Needed: an idler gear that runs between a sun of 48 teeth and an internal ring of 96, both module 1 and 20°. Its centre is 36 mm from the main axis. Three share the load in each gearbox, which makes 3,000 a year.

At peak each mesh pushes with 852 N, one on either side, so every tooth is bent both ways in each turn. It spins at up to 8,000 rpm on its pin, in grease. Play in each mesh is to be 0.05, half of it from this gear.

The pin is 12 h5 in diameter, 11.992 to 12, and carries a needle cage 12 x 15 x 20, which should run with 0.006 to 0.025 of play. Hard washers, 19 across, stand 21.2 apart and guide it endwise. The pin is held at one end and tilts by about 0.5 mrad under load.

With the sun's pitch radius at 24, 12 mm is left for this gear: 24 teeth, 26 mm over the tips. A bearing with its own outer ring would thin the rim under the teeth, so the needles run straight in the bore, which must be as hard as the teeth.

That points to 16MnCr5, turned, hobbed and case hardened. Held on its pitch line, the gear then has its bore ground to 15 G6 (15.006 to 15.017, drawn at 15.01) and both end faces ground, so the race is true to the teeth. The flanks are honed outside, with 0.008 of crown to take up most of the pin's tilt. The teeth are drawn straight, so the order for honing must state the crown.

The width is 21, which leaves 0.2 between the washers. Root stress is about 852 / 21 x 3 = 120 MPa, modest even for bending both ways. The rim between bore and tooth root is 3.2 mm, more than the 2.25 depth of a tooth. Each tooth is thinned by 0.025 for its share of the play.

The part in build123d (millimetres):

```python
"""Planet gear."""

from math import acos, cos, degrees, pi, radians, sin, tan
from build123d import *

LEAD_IN = 0.5  # chamfer at both ends of the teeth
BURR = 0.3  # broken edge
MODULE, PRESSURE_ANGLE = 1, 20
PLANET_TEETH = 24
THINNING = 0.025  # off each tooth: 0.05 in a mesh; with the needles' play 0.10 degree at the output, 0.12 at most
DEDENDUM = 1.25 * MODULE
PLANET_TIP_D = MODULE * (PLANET_TEETH + 2)
CAGE_D = 15
PLANET_W = 21
PLANET_BORE = CAGE_D + 0.01  # G6; on the h5 pin the needles have 0.006 to 0.025 of play
PLANET_OUTSIDE = [(PLANET_TIP_D, 0, LEAD_IN), (PLANET_TIP_D, PLANET_W, LEAD_IN)]
PLANET_INSIDE = [(PLANET_BORE, 0, BURR), (PLANET_BORE, PLANET_W, BURR)]


def polar(r, angle):
    return r * cos(radians(angle)), r * sin(radians(angle))


def chamfered(corners):
    """The points (diameter, z) of a turned outline, with its chamfers cut."""
    points = []
    for k, (d, z, *size) in enumerate(corners):
        if not size:
            points.append((d, z))
            continue
        for d2, z2, *_ in (corners[k - 1], corners[(k + 1) % len(corners)]):
            step = Vector((d2 - d) / 2, z2 - z).normalized() * size[0]
            points.append((d + 2 * step.X, z + step.Y))
    return points


def half_section(outside, inside=()):
    """The sketch that is revolved for a turned piece."""
    inside = inside or [(0, outside[0][1]), (0, outside[-1][1])]
    with BuildSketch(Plane.XZ, mode=Mode.PRIVATE) as sketch:
        with BuildLine():
            Polyline([(d / 2, z) for d, z in chamfered([*outside, *reversed(inside)])], close=True)
        make_face()
    return sketch.sketch


def flank(teeth, from_r, to_r, thinning, count=5):
    """Points (radius, angle from the tooth's middle) along an involute flank."""
    pitch_r, alpha = MODULE * teeth / 2, radians(PRESSURE_ANGLE)
    base_r = pitch_r * cos(alpha)
    at_base = (pi * MODULE / 2 - thinning) / (2 * pitch_r) + tan(alpha) - alpha
    from_r = max(from_r, base_r)
    radii = [from_r + (to_r - from_r) * k / (count - 1) for k in range(count)]
    return [(r, degrees(at_base - tan(acos(base_r / r)) + acos(base_r / r))) for r in radii]


def outer_gap(teeth):
    """The gap beside the tooth on +x of a hobbed wheel."""
    pitch_r, pitch = MODULE * teeth / 2, 360 / teeth
    points = flank(teeth, pitch_r - 0.9 * MODULE, pitch_r + 1.1 * MODULE, THINNING)
    near, far = [polar(r, a) for r, a in points], [polar(r, pitch - a) for r, a in points]
    with BuildSketch(mode=Mode.PRIVATE) as gap:
        with BuildLine():
            Spline(near)
            ThreePointArc(near[0], polar(pitch_r - DEDENDUM, pitch / 2), far[0])
            Spline(far)
            Line(near[-1], far[-1])
        make_face()
    return gap.sketch


with BuildPart() as planet:
    revolve(half_section(PLANET_OUTSIDE, PLANET_INSIDE), Axis.Z)
    gap = outer_gap(PLANET_TEETH)
    with BuildSketch():  # the shop's grinder can't finish teeth, so the hardened flanks are sent out to be honed
        with PolarLocations(0, PLANET_TEETH):
            add(gap)
    extrude(amount=PLANET_W, mode=Mode.SUBTRACT)

result = planet.part
```
